- Four of these hold two parallel coils exactly 56 mm apart, face to face. That distance sets how even the field between them is.
- They stand at (±33, ±95) from the coils' common axis.
- At each place the coil has a clear hole for an M3 screw, 3.2 mm at its narrowest, through its full thickness of 24 mm.
- The nearest other plate is 9.5 mm from the tie's axis.
- Worst load: in assembly the unit is lifted by one coil, and 16 N hangs across the four ties.
- Must not be magnetic or conduct.
- 40 a year.

Length is what counts here, so the tie is a plain rod with square ends, turned from 6 mm acetal and 56 mm long. Acetal turns cleanly and takes a thread.

Each end is tapped M3. A 30 mm screw through the 24 mm coil engages 6 mm, two diameters. The thread runs 12 mm deep and the drilling 14, so the screw never bottoms and the coil's face always seats on the tie's end.

With 16 N across four ties, each takes 4 N sideways. Held at both ends, it bends with 4 x 28 = 112 N mm. At the chamfered end face, the weakest section, that is about 9 MPa. Small chamfers of 0.3 mm keep burrs off the seating faces.

The model, in CadQuery:

```python
"""Middle tie."""

import cadquery as cq

SCREW_D = 3
PITCH = {2.5: 0.45, 3: 0.5, 4: 0.7, 5: 0.8}
PIN_D = 6
EDGE = 0.3
TIE_THREAD, TIE_DRILLED = 12, 14
DRILL_POINT = 0.3               # height of a 118 degree point, in diameters
MIDDLE_GAP = 56


def tapped_hole(thread_d, thread, drilled):
    """A blind hole that goes up from z = 0, with the drill's point."""
    drill_d = thread_d - PITCH[thread_d]
    return (
        cq.Workplane("XZ")
        .polyline([(0, 0), (thread_d / 2 + EDGE, 0), (thread_d / 2, EDGE), (thread_d / 2, thread), (drill_d / 2, thread),
                   (drill_d / 2, drilled), (0, drilled + DRILL_POINT * drill_d)])
        .close()
        .revolve(360, (0, 0, 0), (0, 1, 0))
    )


length = MIDDLE_GAP

hole = tapped_hole(SCREW_D, TIE_THREAD, TIE_DRILLED)
result = (
    cq.Workplane("XY")
    .circle(PIN_D / 2)
    .extrude(length)
    .edges("%CIRCLE")
    .chamfer(EDGE)
    .cut(hole)
    .cut(hole.rotate((0, 0, 0), (1, 0, 0), 180).translate((0, 0, length)))
)
```
